The protective earth of a machine's electrical cabinet branches out from this piece: the incoming 6 mm² wire and five smaller ones. Each ends in a ring lug for M4, up to 10 mm wide and 0.8 mm thick, and must come off by itself. The piece lies flat on the cabinet's stainless back wall, which is 2 mm thick and has two M4 threads 88 mm apart, one above the other. It must earth that wall as well. The cabinet is dry and warm; the machine shakes a little. Thirty are needed yearly.

Copper flat bar is the plain answer: it conducts well, and it only needs sawing, drilling and tapping. I take 15 x 6 mm, 104 mm long. At a tapped hole 11 x 6 = 66 mm² remains, eleven times the section of the incoming wire.

Six M4 threads, one for each wire, stand in a row 12.5 mm apart, so neighbouring 10 mm lugs keep 2.5 mm between them. Two 4.5 mm holes, 88 mm apart, fix the bar outside that row; no wire has to be moved to mount it. It lies bare on the wall, which is how the wall gets its earth.

The 6 mm thickness also suits the screws. An M4 x 6 with a toothed washer, which resists the shaking, reaches 4.6 mm into the copper and never touches the wall behind.

The model, in OpenSCAD:

```openscad
// Earth bar.

$fn = 96;

EARTH_BAR = [26, 41, 1484, 1588];  // x from, x to, z from, z to
EARTH_SCREW_Z = [1492, 1580];
EARTH_PITCH = 12.5;
CLEAR_4 = 4.5;  // ISO 273, for an M4 screw
TERMINAL = 4;
THICKNESS = 6;

function mid(box) = [(box[0] + box[1]) / 2, (box[2] + box[3]) / 2];
function size(box) = [box[1] - box[0], box[3] - box[2]];

EARTH_SCREWS = [for (z = EARTH_SCREW_Z) [mid(EARTH_BAR)[0], z]];
EARTH_TERMINALS = [for (k = [0:5]) mid(EARTH_BAR) + [0, EARTH_PITCH * (k - 2.5)]];

module rect(box) {
    translate(mid(box)) square(size(box), center = true);
}

module holes(d, points) {
    for (p = points) translate(p) circle(d = d);
}

// The middle of the bar's back is on the piece's origin. The height in the cabinet, z in the lists above, runs along y here; z points away from the wall.
linear_extrude(THICKNESS)
    translate(-mid(EARTH_BAR))
        difference() {
            rect(EARTH_BAR);
            holes(CLEAR_4, EARTH_SCREWS);
            holes(TERMINAL, EARTH_TERMINALS);
        }
```
